- Job: closes a small quadcopter's body and carries a 250 g battery on two 20 mm straps and a 160 g action camera.
- From centre line x = 0, nose towards -y (mm), M3 screws from above into standoffs at (±25, -23.8), (±42.8, -30.5), (±26.6, 23.8), (±40, 37.2), (±13.8, -54), (±13.2, 88.2).
- Propeller discs of 63.5 radius turn at this level about (±111.2, -56) and (±91.7, 88.9).
- Two 3.8 mm battery leads, soldered below and plugged above, rise at (0, -31.7) in a grommet for a 10 mm hole and 2 mm panel. The plate must come off without unsoldering.
- M3 board screws end level with its underside at (±15.25, -13.75) and (±15.25, 16.75).
- Action camera mount: screws at (±17.7, -32).
- A camera looks out between the nose screws; an antenna holder fills the gap between the tail screws.
- Load: 125 N upward on the strap at y = 52.
- Need: 400 a year, light.

The grommet asks for a 2 mm panel, so I take 2 mm sheet, in 7075-T6 for the strap load. It is milled, since it needs pockets as well as an outline.

The leads settle the nose. A 4 mm wide way runs in from the front edge to the 10 mm hole, so the 3.8 mm leads slip in one after the other and the grommet then closes the hole. Between the nose screws the front edge is set back for the camera's view.

At the screws the rim has a radius of only 4.5 mm. The outer screws stand 73 mm from the motors, so 5 mm remains to the propellers. Slots 27.5 and 28 mm long take the straps with room to thread them.

Behind the board screws, hexagons 8 mm across flats at 10.2 mm pitch leave 2.2 mm ribs. Pockets 1.1 mm deep lighten the front, and four of them clear the board screws' tips. A hollow in the tail edge makes room for the antenna holder.

The model, in CadQuery:

```python
"""Top plate."""

import math
import cadquery as cq

TOP_T = 2
EDGE = 0.4  # chamfer on the outline's upper edge
CORNER = 1.2  # corners of routed windows
M3_CLEAR = 3.2
LEAD_IN = 0.3  # chamfer on each standoff screw's hole, on top, where the screw enters


def along(point, angle, distance):
    return point[0] + distance * math.cos(math.radians(angle)), point[1] + distance * math.sin(math.radians(angle))


def both(*points):
    """Each point on the left side, and its twin on the right."""
    return [(side * x, *rest) for x, *rest in points for side in (1, -1)]


ARM_PITCH = 19
FRONT_ROOT, FRONT_ANGLE = (25, -23.8), -20.5
REAR_ROOT, REAR_ANGLE = (26.6, 23.8), 45
FRONT_LOBE, REAR_LOBE = along(FRONT_ROOT, FRONT_ANGLE, ARM_PITCH), along(REAR_ROOT, REAR_ANGLE, ARM_PITCH)
NOSE_POST, TAIL_POST = (13.8, -54), (13.2, 88.2)
SPOOLS = both(FRONT_ROOT, FRONT_LOBE, REAR_ROOT, REAR_LOBE)
POSTS = both(NOSE_POST, TAIL_POST)
STACK_Y = 1.5
LEAD_Y, LEAD_HOLE, LEAD_WAY = -31.7, 10, 4  # the battery leads pass the way one by one, so the top plate comes off without unsoldering
TOP_LOBE = 4.5
TOP_RIM = [(0, LEAD_Y, -LEAD_HOLE / 2), (LEAD_WAY / 2 + 1, -37.4, 1), (LEAD_WAY / 2 + 6, -45, 6), (3.5, -56.5, -6), (*NOSE_POST, TOP_LOBE), (32, -40.5, -6.5),
           (*FRONT_LOBE, TOP_LOBE), (45.7, -2, -22), (64, -1, -40), (*REAR_LOBE, TOP_LOBE), (28.3, 46, -7.8), (10.5, 76, 10),
           (*TAIL_POST, TOP_LOBE), (3, 87, -5.3)]
STRAP_SLOTS = [((19.5, STACK_Y), 27.5, 3.6), ((16.6, 52), 28, 3)]  # middle, length, width: for 20 mm webbing
MOUNT_HOLE, MOUNT_HOLE_D = (17.7, -32), 3.5  # for an action camera's mount
HEX_FLATS, HEX_PITCH, HEX_FIRST, HEX_COUNT = 8, 10.2, 31.6, 5
HEX_ROW = HEX_PITCH * math.sin(math.radians(60))
HEX_FIELD = [(18.4, 20), (18.4, 82.6), (10, 82.6), (4, 76.6)]  # the last cells are cut short at this line
FLOOR = 0.9
POCKET_R = 1.7
TOP_POCKETS = [[(0.8, -24.5), (20, -24.5), (20, -14.8), (15.5, -11.2), (15.5, 0.7), (0.8, 0.7)],  # the stack's screws end under these two
               [(0.8, 2.3), (15.5, 2.3), (15.5, 13), (18, 17.5), (21.5, 19), (21.5, 34), (15, 34), (12, 30.5), (6.5, 30), (4.5, 25.5), (0.8, 25.5)],
               [(4, -46), (8.5, -50.5), (18.5, -49.5), (24.5, -35.5), (14, -35.5), (14, -26), (7, -26), (7, -35), (4, -39)]]


def mirrored(half):
    """A whole outline from its left half."""
    return half + [(-x, *rest) for x, *rest in half[::-1] if x]


def outline(circles):
    """The outline of a belt that runs round the circles: arcs, joined by their tangents."""
    pairs = zip(circles, circles[1:] + circles[:1])
    leave = [math.atan2(b[1] - a[1], b[0] - a[0]) - math.asin((b[2] - a[2]) / math.dist(a[:2], b[:2])) for a, b in pairs]
    arcs = []
    for k, (x, y, r) in enumerate(circles):
        way = math.copysign(1, r)
        turn = way * (way * (leave[k] - leave[k - 1]) % math.tau)
        arcs.append([(x + r * math.sin(leave[k - 1] + f * turn), y - r * math.cos(leave[k - 1] + f * turn)) for f in (0, 0.5, 1)])
    start, middle, end = arcs[0]
    belt = cq.Workplane("XY").moveTo(*start).threePointArc(middle, end)
    for start, middle, end in arcs[1:]:
        belt = belt.lineTo(*start).threePointArc(middle, end)
    return belt.close()


def pockets(depth, plan):
    """The room of an underside's pockets, from their corners."""
    room = cq.Workplane("XY")
    for corners in plan:
        room = room.polyline(corners).close()
    return room.extrude(depth).edges("|Z").fillet(POCKET_R)


last = HEX_FIRST + (HEX_COUNT - 1) * HEX_PITCH
cells = [(0, HEX_FIRST + k * HEX_PITCH) for k in range(HEX_COUNT)]
cells += both(*[(HEX_ROW, y + HEX_PITCH / 2) for _, y in cells], (2 * HEX_ROW, last))
field = cq.Workplane("XY").polyline(mirrored(HEX_FIELD)).close().extrude(TOP_T)
honeycomb = (
    cq.Workplane("XY")
    .pushPoints(cells)
    .polygon(6, HEX_FLATS / math.cos(math.radians(30)))
    .extrude(TOP_T)
    .intersect(field)
    .edges("|Z")
    .fillet(CORNER)
)

plate = outline(mirrored(TOP_RIM)).extrude(TOP_T).faces(">Z").edges().chamfer(EDGE)
plate = plate.cut(honeycomb)
for middle, length, width in STRAP_SLOTS:
    slots = cq.Workplane("XY").pushPoints(both(middle)).slot2D(length, width, 90).extrude(TOP_T)
    plate = plate.cut(slots)

room = pockets(TOP_T - FLOOR, TOP_POCKETS)
plate = plate.cut(room).cut(room.mirror("YZ"))

plate = (
    plate.faces(">Z")
    .workplane(origin=(0, 0, 0))
    .pushPoints(SPOOLS + POSTS)
    .cskHole(M3_CLEAR, M3_CLEAR + 2 * LEAD_IN, 90)
    .pushPoints(both(MOUNT_HOLE))
    .hole(MOUNT_HOLE_D)
)

result = plate
```
